A swinging brush frame stands on a vertical square tube, 90 mm across with 4 mm walls. This part closes the tube's lower end and joins it to a removable plate, 140 mm square, that carries the pivot journal. That plate has four M10 threads on a 110 mm square. In its middle a pilot of 39.6 mm stands 3 mm proud and must centre the joint.

The frame weighs down with 2.6 kN. The pivot bearing, 75 mm below the joint, pushes sideways with up to 2 kN. Screws go in from above, beside the tube. The frame stands outdoors in spray, and 240 parts a year are required.

The sideways push makes 2 kN × 75 mm = 150 N m at the joint. Two screws 110 mm from the other two resist it with 0.7 kN each, easy work for M10. A 12 mm S235 plate, laser-cut to 140 mm square, matches the plate below.

The 11 mm screw holes lie outside the tube's corners, with about 8 mm between screw head and tube for the weld. Corner radii of 15 mm follow the holes at an even edge distance.

The middle hole is 40 mm for the 39.6 mm pilot. Zinc and paint take up most of that play. Four 12 mm holes near the tube's inner corners let zinc drain from the post while the lower plate is off.

The part in CadQuery (millimetres):

```python
"""Pivot foot."""

import cadquery as cq

PLATE = 12
PIVOT = 90
CLEAR = {4: 4.5, 6: 6.6, 8: 9, 10: 11, 12: 13.5, 14: 15.5, 16: 17.5}  # ISO 273, medium
VENT = 12
STUB_PLATE = 140
STUB_BOLTS = 110
STUB_SPIGOT_D = 40


def corners(width, height=None):
    return [(x * width / 2, y * (height or width) / 2) for x in (-1, 1) for y in (-1, 1)]


PIVOT_VENTS = corners(PIVOT - 26)

result = (
    cq.Workplane("XY")
    .rect(STUB_PLATE, STUB_PLATE)
    .extrude(PLATE)
    .edges("|Z")
    .fillet(15)
    .workplane(origin=(0, 0, 0))
    .circle(STUB_SPIGOT_D / 2)
    .cutThruAll()
    .pushPoints(PIVOT_VENTS)
    .circle(VENT / 2)
    .cutThruAll()
    .pushPoints(corners(STUB_BOLTS))
    .circle(CLEAR[10] / 2)
    .cutThruAll()
)
```
